This is the body of a wall-mounted electrical panel: it carries the equipment and joins the two end panels to the front cover. Positions are in mm from the bottom centre of the wall face (x across, h up). Four M8 wall bolts sit at x ±205, h 44.5 and 400.5. A 510 x 445 cover seats 98 from the wall, on M6 screws at x ±242.5, h 95 and 350. Tray-shaped end panels, 507 wide and 96.8 deep, close top and bottom; their 28 mm front flanges, cut at 45° at the ends, lie in the plane of the cover's seat. They are joined 16 from each end, at x 0 and ±179 in the back and 18 and 81 from the wall in the sides. Equipment needs M5 fixings at (±179, 285 and 377), (0 and ±179, 127) and (148, 56.5 and 83.5). Nothing may stand more than 0.5 out of the back, which lies on the wall. A hand puts 150 N on the equipment, 120 from the wall. Indoors; 500 a year.

The hand's load is small for the wall bolts: 150 N × 0.12 m = 18 N m, or about 50 N over their 356 mm. Folded sheet is enough, so I use 1.2 mm galvanised steel, punched on a turret and folded. The zinc protects it indoors without paint.

Back, sides and two 28 mm front flanges are one piece. The flanges seat the cover and stiffen the open edges; their ends are mitred to meet the end panels' flanges. A gooseneck punch clears them when the sides are folded.

The M5 fixings are clinch studs in 5 mm holes, flush at the back. Sheet of 1.2 holds M5, while M6 would need 1.6. The cover's M6 threads are clinch nuts in 8.7 holes. The end panels are held by blind rivets in 4.1 holes, countersunk to 7.2 at 120°. That sink is 0.9 deep, which still leaves 0.3 of straight hole.

The part in FreeCAD (millimetres):

```python
"""Box, lying on its back: X across, Y up the wall (h), Z out from the wall."""

import math

import FreeCAD as App
import Part
from FreeCAD import Vector

WIDTH, HEIGHT, DEPTH = 510, 445, 100
T = 1.2  # box and end panels; all sheet is bent to an inside radius of one thickness
COVER_T = 2
BOX_DEPTH = DEPTH - COVER_T
FLANGE = 28  # mitred at the front
MITRE = FLANGE - 2 * T
INSET = 16  # rivets from the top and bottom edges
FIX_X = 179  # columns of rivets and studs in the back
RIVET_XS, RIVET_OUTS = (-FIX_X, 0, FIX_X), (18, 81)
RIVET_HS = (INSET, HEIGHT - INSET)
RIVET_HOLE, SINK_D, SINK_ANGLE = 4.1, 7.2, 120
WALL_HOLE, WALL_PITCH_X, WALL_PITCH_H = 10, 410, 356  # for M8 wall bolts
WALL_HOLES = [(sx * WALL_PITCH_X / 2, (HEIGHT + sh * WALL_PITCH_H) / 2) for sx in (-1, 1) for sh in (-1, 1)]
BACK_STUD = 5
CLINCH_HOLE = 8.7  # for the cover's clinch nuts M6
ROW_H = 331  # middle of the breaker row
SCREW_PITCH, SCREW_X = 255, 242.5
SIDE_SCREWS = [(x, (HEIGHT + s * SCREW_PITCH) / 2) for x in (-SCREW_X, SCREW_X) for s in (-1, 1)]
TERMINAL_H = 127  # middle of the lower rail
RAIL_STUDS = [(x, TERMINAL_H) for x in RIVET_XS]
BRACKET_STUD_H = 46
BRACKET_STUDS = [(x, ROW_H + s * BRACKET_STUD_H) for x in (-FIX_X, FIX_X) for s in (-1, 1)]
EARTH_X = 148
EARTH_H = 70
EARTH_STUD_PITCH = 27
EARTH_STUDS = [(EARTH_X, EARTH_H + s * EARTH_STUD_PITCH / 2) for s in (-1, 1)]
BACK_RIVETS = [(h, x) for h in RIVET_HS for x in RIVET_XS]  # heads in the box, facing outward
SIDE_RIVETS = [(h, out) for h in RIVET_HS for out in RIVET_OUTS]


def mirrored(*half):
    """The corners of a symmetric section, from its right half."""
    return [(-u, v) for u, v in reversed(half)] + list(half)


def rounded_block(width, depth, z, radius):
    """A block of full height, centred across, with its upright edges rounded."""
    block = Part.makeBox(width, HEIGHT, depth, Vector(-width / 2, 0, z))
    upright = [e for e in block.Edges if e.BoundBox.YLength > HEIGHT / 2]
    return block.makeFillet(radius, upright)


edge = WIDTH / 2 - FLANGE

# bent sheet, open at the top, the bottom and between the front flanges
inside = rounded_block(WIDTH - 2 * T, BOX_DEPTH - 2 * T, T, T)
opening = Part.makeBox(2 * edge, HEIGHT, 2 * T, Vector(-edge, 0, BOX_DEPTH - 2 * T))
box = rounded_block(WIDTH, BOX_DEPTH, 0, 2 * T).cut(inside).cut(opening)

# mitres and clinch nut holes in the front flanges
front_cuts = [
    Part.makeCylinder(CLINCH_HOLE / 2, T, Vector(x, h, BOX_DEPTH - T)) for x, h in SIDE_SCREWS
]
for corners in (
    mirrored((edge, MITRE), (edge + MITRE, 0)),
    mirrored((edge + MITRE, HEIGHT), (edge, HEIGHT - MITRE)),
):
    points = [Vector(x, h, BOX_DEPTH) for x, h in corners]
    outline = Part.makePolygon(points + points[:1])
    front_cuts.append(Part.Face(outline).extrude(Vector(0, 0, -T)))
box = box.cut(front_cuts)

# wall bolt and stud holes in the back
for places, d in ((WALL_HOLES, WALL_HOLE), (BRACKET_STUDS + RAIL_STUDS + EARTH_STUDS, BACK_STUD)):
    box = box.cut([Part.makeCylinder(d / 2, T, Vector(x, h, 0)) for x, h in places])

# countersunk rivet holes in the back and both sides
sink_depth = (SINK_D - RIVET_HOLE) / 2 / math.tan(math.radians(SINK_ANGLE / 2))
for inward, places in (
    (Vector(0, 0, 1), [Vector(x, h, 0) for h, x in BACK_RIVETS]),
    (Vector(-1, 0, 0), [Vector(WIDTH / 2, h, out) for h, out in SIDE_RIVETS]),
    (Vector(1, 0, 0), [Vector(-WIDTH / 2, h, out) for h, out in SIDE_RIVETS]),
):
    for place in places:
        hole = Part.makeCylinder(RIVET_HOLE / 2, 2 * T, place, inward)
        sink = Part.makeCone(SINK_D / 2, RIVET_HOLE / 2, sink_depth, place, inward)
        box = box.cut(hole).cut(sink)

result = box.removeSplitter()
Part.show(result)
```
